- Closes the seal groove at a vessel's mouth and passes a nut's clamping force to the vessel. Datum: the mouth's outer face; inward is plus.
- The mouth is 35 mm, opening to 36.1 at the face. The face is 43 mm across.
- A 30 mm port shank runs through the middle. Its M30x1.5 thread lies between -12.5 and -3, and the 8 mm high, 40 mm wide nut should sit wholly on it.
- An O-ring and its PTFE back-up ring fill the gap between shank and mouth from +5.8 to +11.5, and must not squeeze out past this part.
- Loads: 5.3 kN outward from the seal at 206 bar, and about 6.7 kN from the nut.
- Outdoors, in mud and oil.
- Yearly need: 4,000.

It is a stepped ring, so it is turned from C45 tube, faced on both sides and blackened.

The spigot reaches 5.8 mm into the mouth, which is where the back-up ring has to rest. At 34.9 mm outside and 30.1 inside, it leaves only 0.05 mm on each side, so the PTFE has hardly any gap to creep into.

The flange is 40 mm across, as wide as the nut, and stays within the mouth's face. Outside the lead-in it bears on nearly 200 mm², so the nut's 6.7 kN gives about 34 MPa. Its 4.5 mm thickness brings the nut's outer face level with the start of the thread, so the nut sits wholly on it. Small chamfers break the flange's outer edges.

The part in FreeCAD (millimetres):

```python
"""Spacer, drawn up from the flange's outer face: the mouth's face, the brief's datum, is at z = 4.5, and inward is up."""

import FreeCAD as App
import Part
from FreeCAD import Vector

EDGE = 0.3
SHANK_D = 30
MOUTH_D = 35
RING_SEAT = 11.5
SPACER_D, SPACER_H = 40, 4.5
GLAND_L = 5.7  # JIS B 2406, for a G30 ring and one backup ring
SPIGOT_D, SPIGOT_H, SLIP_D = MOUTH_D - 0.1, RING_SEAT - GLAND_L, SHANK_D + 0.1


def boss(d, z0, z1):
    return Part.makeCylinder(d / 2, z1 - z0, Vector(0, 0, z0))


def bore(piece, d, z0, z1):
    return piece.cut(boss(d, z0, z1))


def rims(piece, *places):
    """The circular edges at these (diameter, z)."""
    return [
        e for e in piece.Edges
        if isinstance(e.Curve, Part.Circle)
        and any(abs(e.Curve.Radius - d / 2) < 1e-4 and abs(e.Curve.Center.z - z) < 1e-4 for d, z in places)
    ]


top = SPACER_H + SPIGOT_H
spacer = boss(SPACER_D, 0, SPACER_H).fuse(boss(SPIGOT_D, SPACER_H, top)).removeSplitter()
spacer = bore(spacer, SLIP_D, 0, top)
spacer = spacer.makeChamfer(EDGE, rims(spacer, (SPACER_D, 0), (SPACER_D, SPACER_H)))

result = spacer
Part.show(result)
```
